A self-propelled pallet wrapper has steered front wheels under its nose. This wall closes the lower chassis behind them and ties its two horizontal plates together. Take the vertical steering axis as datum.

- The bumper turns with the wheels and sweeps a radius of 305 mm. Keep at least 15 mm clear of it.
- The floor plate's top lies 43 mm above the ground, the upper plate's underside 239 mm.
- Side panels begin 205 mm either side of the middle; their rear faces lie 255 mm behind the axis.
- A motor on the centre side ends 391 mm behind the axis.
- When forks lift the machine from the side, the upper plate can be pressed down with 3 kN.
- Dust and knocks near the floor; 1,500 a year.

The wall has to pass round the bumper's circle and still reach toward side panels that stand further forward. A flat wall level with the panels would cut into that circle. I fold one strip of 4.76 mm S235 twice: a 252 mm middle stands 325 mm behind the steering axis, and two wings slant forward to within 8 mm of the panels. The nearest point is then 20 mm clear of the bumper, and 61 mm remains to the motor.

The strip is 196 mm high, so it fills the space between the two plates and can be welded along both edges. Its developed length is about 450 mm, so 3 kN gives only 3,000 / (450 x 4.76) = 1.4 MPa. Thickness is set by welding and knocks, not by this load.

It is laser-cut and folded with a 6 mm inside radius. It needs no holes, and the paint goes on after welding.

The model, in build123d:

```python
"""Bulkhead. The front is -y and z = 0 is the ground; the steering axis stands at x = 0, y = -620."""

import math
from build123d import *

T5 = 4.76
T6 = 6.35
T13 = 12.7
FLOOR_Z = 30
TUNNEL_Z = 245
FLOOR_TOP = FLOOR_Z + T13
TUNNEL_UNDER = TUNNEL_Z - T6
SKIRT_Y = -370
BULKHEAD_Y = -295
X, Y, Z = Vector(1, 0, 0), Vector(0, 1, 0), Vector(0, 0, 1)
AXES = {"x": X, "y": Y, "z": Z}
ADD = Mode.ADD


def trail(points, closed=False):
    """Lines through (u, v) or (u, v, corner radius)."""
    spots, runs = [Vector(p[0], p[1]) for p in points], []
    for k, p in enumerate(points):
        if len(p) < 3 or not p[2]:
            runs.append((spots[k], None, spots[k]))
            continue
        a, b = (spots[k - 1] - spots[k]).normalized(), (spots[(k + 1) % len(spots)] - spots[k]).normalized()
        half = math.acos(a.dot(b)) / 2
        start, end = spots[k] + a * p[2] / math.tan(half), spots[k] + b * p[2] / math.tan(half)
        runs.append((start, Edge.make_three_point_arc(start, spots[k] + (a + b).normalized() * p[2] * (1 / math.sin(half) - 1), end), end))
    edges = []
    for k, (_, arc, end) in enumerate(runs):
        following = runs[(k + 1) % len(runs)][0]
        edges += [arc] if arc else []
        edges += [Edge.make_line(end, following)] if (closed or k + 1 < len(runs)) and (following - end).length > 1e-6 else []
    return Wire(edges)


def outline(points):
    return Face(trail(points, closed=True))


def folded(points, t, r):
    """Section of bent sheet: the metal lies to the left of the points, and r is the inside radius."""
    spots = [Vector(*p) for p in points]
    ways = [(b - a).normalized() for a, b in zip(spots, spots[1:])]
    near, far = [], []
    for p, a, b in zip(spots, [ways[0], *ways], [*ways, ways[-1]]):
        q, turn = p + Z.cross(a + b) * t / (1 + a.dot(b)), a.cross(b).Z
        radii = (0, 0) if abs(turn) < 1e-9 else (r + t, r) if turn > 0 else (r, r + t)
        near.append((p.X, p.Y, radii[0]))
        far.append((q.X, q.Y, radii[1]))
    return outline(near + far[::-1])


def plane(axis, level):
    """The sketch plane square to an axis: (y, z) on x, (x, z) on y, (x, y) on z."""
    return {"x": Plane.YZ.offset(level), "y": Plane.XZ.offset(-level), "z": Plane.XY.offset(level)}[axis]


def pad(sketch, axis, start, end, mode=ADD):
    """Extrudes one sketch, or several, between two levels of an axis."""
    faces = sketch if isinstance(sketch, list) else [sketch]
    return extrude([plane(axis, start) * face for face in faces], amount=end - start, dir=AXES[axis], mode=mode)


with BuildPart() as wall:
    pad(folded([(-205, SKIRT_Y + T5 + 8), (-126, BULKHEAD_Y), (126, BULKHEAD_Y), (205, SKIRT_Y + T5 + 8)], T5, 6), "z", FLOOR_TOP, TUNNEL_UNDER)

result = wall.part
```
